- Carries 10 A DC in a breaker and opens the circuit.
- Datum: its pivot, a 2 mm pin through a carrier boss 7.4 mm wide; breaker off.
- A compression spring (4.8 mm outside, 0.6 mm wire) presses down 7 mm ahead of the pivot and 5 mm above it, with 14 N when closed and up to 15.6 N on the way there, and must not slip off.
- Ahead of that, a 2 mm round rest on the carrier has its top 10.6 mm ahead and 4 mm up.
- The fixed silver tip faces down, 18.9 mm up, from 16.6 to 21 mm behind the pivot. At least 4 mm must stay open.
- Closing lifts the pivot by 3.9 mm and turns the carrier 15°.
- A vertical 1.5 mm pin with a 3.6 mm head stands 13.2 mm behind the pivot. In a short circuit it pulls this part down. Relative to the part it wanders between 10.1 and 13.8 mm.
- The arc should leave for a runner whose end is 25 mm behind and 6.4 mm up.
- A braid is welded on. 1,000,000 a year.

One stamped and bent piece of 1 mm copper does all of this, with 5 µm of silver instead of a second contact tip.

The blade is 6 mm wide. Two ears bent down straddle the carrier's boss and keep it square. At the front, a 2 mm tab is bent up between two reliefs and stands inside the spring. The strips left on either side carry the spring and lie on the carrier's rest.

At the back the blade rises steeply to a rounded crown 12.8 mm above the pivot, which leaves 6.1 mm to the tip. From there a horn falls towards the runner and leads the arc away from the contact surface.

The pull pin passes through a slot 6.6 x 1.9 mm, long enough for its wandering and narrow enough for the head to bear on both edges. Beside the slot 4.1 mm² of copper remain, or 2.4 A/mm² at 10 A.

The part in CadQuery (millimetres):

```python
"""Moving contact. A slotted blade with two ears. The main spring stands on its tail, round a tab that is bent up between two reliefs."""

from math import atan2, copysign, cos, degrees, radians, sin, tan
import cadquery as cq


def polar(centre, radius, angle):
    return centre[0] + radius * cos(radians(angle)), centre[1] + radius * sin(radians(angle))


def symmetric(corners):
    """The corners, followed by their mirror images across Y."""
    return corners + [(-x, *rest) for x, *rest in reversed(corners) if x]


SIDE = 8.8
CONTACT_PIN = (-42, 4.8)
SPRING_SEAT = (-49, 9.8)
PIN_D = 2
BLADE_T, BLADE_W, BLADE_R, SPIGOT_W, SPIGOT_H, RELIEF = 1, 6, 1.2, 2, 3, 0.8
EAR_R, EAR_BEND, EYE_D = 2.8, 0.8, PIN_D + 0.15
CROWN, RISE, HORN_FALL, HORN_L = (20.6, 10.6), 84, 64, 9.3  # switched off, it stands 6 mm open
PULL_SLOT, PULL_SLOT_SIZE = 11.9, (6.6, 1.9)
TAIL_X, BLADE_Y, EAR_Z = SPRING_SEAT[0] - CONTACT_PIN[0], SPRING_SEAT[1] - CONTACT_PIN[1] - BLADE_T / 2, BLADE_W / 2 + EAR_BEND
TAIL_END, RELIEF_END = TAIL_X - 4.3, TAIL_X + BLADE_R + BLADE_T
APEX = polar(CROWN, (BLADE_R + BLADE_T / 2) / cos(radians(RISE + HORN_FALL) / 2), 90 + (RISE - HORN_FALL) / 2)
BLADE_PATH = [(TAIL_X, BLADE_Y + SPIGOT_H), (TAIL_X, BLADE_Y), (APEX[0] - (APEX[1] - BLADE_Y) / tan(radians(RISE)), BLADE_Y), APEX, polar(APEX, HORN_L, -HORN_FALL)]


def flank(path, radius, offset):
    """One side of a bent strip: its start, three points on each bend, its end."""
    headings = [degrees(atan2(y1 - y0, x1 - x0)) for (x0, y0), (x1, y1) in zip(path, path[1:])]
    points = [polar(path[0], offset, headings[0] + 90)]
    for corner, before, after in zip(path[1:], headings, headings[1:]):
        turn = (after - before + 180) % 360 - 180
        side = copysign(1, turn)
        tangent = polar(corner, -radius * tan(radians(abs(turn) / 2)), before)
        centre = polar(tangent, radius, before + 90 * side)
        points += [polar(centre, radius - side * offset, before - 90 * side + turn * f) for f in (0, 0.5, 1)]
    return points + [polar(path[-1], offset, headings[-1] + 90)]


def band(path, thickness, radius, plane="XY"):
    """The section of a strip bent along a centre line, with that inside radius."""
    middle = radius + thickness / 2
    left = flank(path, middle, thickness / 2)
    right = flank(path, middle, -thickness / 2)[::-1]
    section = cq.Workplane(plane).moveTo(*left[0])
    for points in (left, right):
        if points is right:
            section = section.lineTo(*points[0])
        for i in range(1, len(points) - 1, 3):
            section = section.lineTo(*points[i]).threePointArc(points[i + 1], points[i + 2])
        section = section.lineTo(*points[-1])
    return section.close()


def strip(path, thickness, radius, width, plane="XY"):
    return band(path, thickness, radius, plane).extrude(width / 2, both=True)


ears = symmetric([(EAR_Z + BLADE_T / 2, -EAR_R), (EAR_Z + BLADE_T / 2, BLADE_Y)])
eye = cq.Workplane("XY").circle(EYE_D / 2).extrude(SIDE, both=True)
openings = (
    cq.Workplane("XZ", origin=(0, BLADE_Y, 0))
    .moveTo(PULL_SLOT, 0)
    .slot2D(*PULL_SLOT_SIZE)
    .moveTo(TAIL_END, 0)
    .rect(2 * (RELIEF_END - TAIL_END), SPIGOT_W + 2 * RELIEF)
    .extrude(BLADE_T, both=True)
)

result = (
    strip(ears, BLADE_T, EAR_BEND, 2 * EAR_R, "ZY")
    .edges("|Z")
    .edges("<Y")
    .fillet(EAR_R - 0.3)
    .cut(eye)
    .union(strip([(TAIL_END, BLADE_Y), *BLADE_PATH[2:]], BLADE_T, BLADE_R, BLADE_W))
    .cut(openings)
    .union(strip([*BLADE_PATH[:2], (0, BLADE_Y)], BLADE_T, BLADE_R, SPIGOT_W))
)
```
